Twelve M16 screws on a 250 mm circle clamp a 20 mm aluminium 6061-T6 side plate to a gear reducer that tips a long load. Each is tightened to about 120 kN, and its head is 24 mm across and 16 mm high. Bare aluminium under these heads would be crushed, so something must spread their force. It lies on the plate's inner face, where a rotating carrier passes 38 mm away. Joint torque peaks at 15 kN m. With one set per machine, ten are needed yearly.

The head presses on 212 mm² around a 17.5 mm hole: 120,000 / 212 = 566 MPa, about twice what 6061-T6 stands. Mild steel would yield there too. Wear steel of 450 HB takes it as delivered, and a laser cuts it to shape without heat treatment afterwards.

At 8 mm thick the force spreads to a circle of about 40 mm, or 1,016 mm², and the aluminium sees 118 MPa. The ring is 50 mm wide, from 200 to 300 mm, which leaves 25 mm on each side of the screw circle and so holds the full 40 mm spread.

One ring replaces twelve loose washers, which would be hard to hold in place inside the cradle. With the heads it stands 24 mm high, 14 mm clear of the carrier. It is only oiled.

The part in FreeCAD (millimetres):

```python
"""Hub washer."""

import math
import FreeCAD as App
import Part
from FreeCAD import Vector

CLEAR = {3: 3.4, 4: 4.5, 5: 5.5, 6: 6.6, 8: 9, 10: 11, 12: 13.5, 16: 17.5, 20: 22}


def polar(radius, angle):
    return (radius * math.cos(math.radians(angle)), radius * math.sin(math.radians(angle)))


def ring(diameter, count, start=0):
    return [polar(diameter / 2, start + 360 * k / count) for k in range(count)]


HUB_SCREWS = ring(250, 12, 15)
HUB_WASHER = (300, 200, 8)  # spreads the screws' load on the aluminium


def flat_ring(outside, bore, thickness, screws=(), hole=0):
    flange = Part.makeCylinder(outside / 2, thickness)
    cutters = [Part.makeCylinder(bore / 2, thickness + 2, Vector(0, 0, -1))]
    for x, y in screws:
        cutters.append(Part.makeCylinder(hole / 2, thickness + 2, Vector(x, y, -1)))
    return flange.cut(cutters)


result = flat_ring(*HUB_WASHER, HUB_SCREWS, CLEAR[16])
Part.show(result)
```
